Design the forearm's side bar for the elbow of a wearable arm. Each arm has two, so two a year.

The bar turns on an 8 mm pivot, between two friction discs of 16 mm diameter and 1 mm thickness. These lie in a 6 mm gap between an inner bar and a cover, both with round heads of 18.5 mm radius. A 7 mm stop pin, fixed to those two at 14 mm from the pivot, must travel 95 degrees: from straight behind the pivot, up over the top. It pushes with up to 890 N, which is 12.5 N m.

Forward, the bar is screwed, over 10 mm long spacers, to a strap with M5 threads at 0, 20, 60, 80 and 100 mm behind its front one. The pivot must be settable 123 to 203 mm behind that thread, in 20 mm steps. A hose carrier needs two M4 threads, 31 and 51 mm ahead of the pivot. Sweat and fingers are near.

Two discs in a 6 mm gap leave 4 mm for the bar, so it is laser-cut from 4 mm stainless 304. The pivot hole is reamed and the M4 holes tapped afterwards.

The rear end is a round head of 21 mm radius. It stands past the 18.5 mm heads on both sides, so no edge shears past another as the elbow bends. The stop slot is 7.4 mm wide on a 14 mm radius. Its outer edge lies at 17.7 mm, hidden by the cover, with 3.3 mm of metal outside it and 6.3 mm between it and the pivot hole.

Four 5.5 mm holes, 63, 83, 103 and 123 mm ahead of the pivot, meet at least two strap threads in each of the five settings. In the longest these are only 20 mm apart and take 625 N each.

The shank is 16 mm wide. Across a 5.5 mm hole, 12.5 N m gives about 76 MPa.

The model, in FreeCAD:

```python
"""Rail. Side bar of the forearm. The pivot lies at x = -266; +x is forward and +y up. It ends in a round head on the pivot, so that nothing shears past the inner bar; the slot for the stop pin lies hidden between inner bar and cover."""

import math
import FreeCAD as App
import Part
from FreeCAD import Vector

ELBOW_SWING = 95
CLEAR = {2: 2.2, 2.5: 2.7, 3: 3.4, 4: 4.5, 5: 5.5}
RAIL_W, RAIL_T, RAIL_FRONT = 16, 4, -134
ELBOW_X = -266
RAIL_HOLES = (-143, -163, -183, -203)
ELBOW_PIN = 8
STOP_R = 14
STOP_PIN = 7
STOP_SLOT = 7.4
RAIL_HEAD_R = 21
HEAD_FILLET = 5
HOSE_RAIL_SCREWS = (-215, -235)


def polar(r, angle):
    a = math.radians(angle)
    return Vector(r * math.cos(a), r * math.sin(a), 0)


def arc(a, b, c):
    return Part.Arc(a, b, c).toShape()


def line(a, b):
    return Part.LineSegment(a, b).toShape()


def both_sides(half):
    """An outline from its half on the +Y side."""
    return [*half, *[Vector(p.x, -p.y, 0) for p in reversed(half)]]


def headed_bar(r, end, wide, corner):
    """The outline of a bar from a round head on the origin to x = end."""
    y = wide / 2
    center = Vector(math.sqrt((r + HEAD_FILLET) ** 2 - (y + HEAD_FILLET) ** 2), y + HEAD_FILLET, 0)
    inward = (Vector(0, -1, 0) - center / center.Length).normalize()
    p = both_sides([
        center * (r / (r + HEAD_FILLET)),
        center + inward * HEAD_FILLET,
        Vector(center.x, y, 0),
        Vector(end - corner, y, 0),
        Vector(end - corner, y - corner, 0) + polar(corner, 45),
        Vector(end, y - corner, 0),
    ])
    return Part.Face(Part.Wire([
        arc(p[0], p[1], p[2]),
        line(p[2], p[3]),
        arc(p[3], p[4], p[5]),
        line(p[5], p[6]),
        arc(p[6], p[7], p[8]),
        line(p[8], p[9]),
        arc(p[9], p[10], p[11]),
        arc(p[11], Vector(-r, 0, 0), p[0]),
    ]))


def slot_arc(r, start, end, wide):
    """A round-ended slot along an arc about the origin."""
    inner, outer, middle = r - wide / 2, r + wide / 2, (start + end) / 2
    return Part.Face(Part.Wire([
        arc(polar(outer, start), polar(outer, middle), polar(outer, end)),
        arc(polar(outer, end), polar(r, end) + polar(wide / 2, end + 90), polar(inner, end)),
        arc(polar(inner, end), polar(inner, middle), polar(inner, start)),
        arc(polar(inner, start), polar(r, start) + polar(wide / 2, start - 90), polar(outer, start)),
    ]))


RAIL_BORES = [(ELBOW_X, ELBOW_PIN), *[(x, 4) for x in HOSE_RAIL_SCREWS], *[(x, CLEAR[5]) for x in RAIL_HOLES]]
SLOT_INSET = math.degrees((STOP_SLOT - STOP_PIN) / 2 / STOP_R)

elbow = Vector(ELBOW_X, 0, 0)
up = Vector(0, 0, RAIL_T)

outline = headed_bar(RAIL_HEAD_R, RAIL_FRONT - ELBOW_X, RAIL_W, 2)
rail = outline.translated(elbow).extrude(up)

swing = slot_arc(STOP_R, 180 - ELBOW_SWING + SLOT_INSET, 180 - SLOT_INSET, STOP_SLOT)
rail = rail.cut(swing.translated(elbow).extrude(up))

for x, d in RAIL_BORES:
    rail = rail.cut(Part.makeCylinder(d / 2, RAIL_T + 2, Vector(x, 0, -1)))

result = rail
Part.show(result)
```
